Behind the last core of a stepper motor's rotor, something has to back the core so that it cannot creep along the shaft. The cores are laminated and magnetised by rings between them.

- The shaft's seat is 15 mm in diameter and runs on, with a 3 mm keyway in it, to the rear bearing.
- From the last core's face, which is the datum, the bearing's shoulder is 7 mm away. The core's face may lie up to 0.25 mm further back than that.
- Nothing may press on the bearing from this side.
- A fixed bore of 32 mm surrounds the place.
- It turns with the shaft at up to 600 rpm, carries no torque, and must not lead magnetic flux.
- 10,000 a year.

A plain ring, bonded to the shaft and to the core, is enough. The keyway needs no tab here, as there is no torque to carry.

It is 5.5 mm long. That stops 1.5 mm short of the bearing's shoulder, six times the pack's 0.25 mm, so no build-up of sheets can reach the bearing. The bond on the shaft covers about π × 15 × 5.5 = 260 mm², less the keyway.

Aluminium 6061 leads no flux, and turns quickly from bar. The bore is 15.04 mm, which leaves 0.02 a side for adhesive. The outside is 17.5 mm, a wall of 1.2 mm, with more than 7 mm free to the fixed bore. Both bore edges have a 0.2 mm chamfer, so the ring starts on the shaft and does not scrape the adhesive off at once. The parted end is faced to length.

The part in CadQuery (millimetres):

```python
"""Rotor spacer."""

import cadquery as cq

ROTOR_BORE = 15.04
SPACER_D, SPACER_L = 17.5, 5.5  # it backs the last core, and ends 1.5 short of the bearing's shoulder


def tube(outside, inside, length):
    return cq.Workplane("XY").circle(outside / 2).circle(inside / 2).extrude(length)


spacer = (
    tube(SPACER_D, ROTOR_BORE, SPACER_L)
    .edges("%CIRCLE")
    .edges(cq.selectors.RadiusNthSelector(0))
    .chamfer(0.2)
)

result = spacer
```
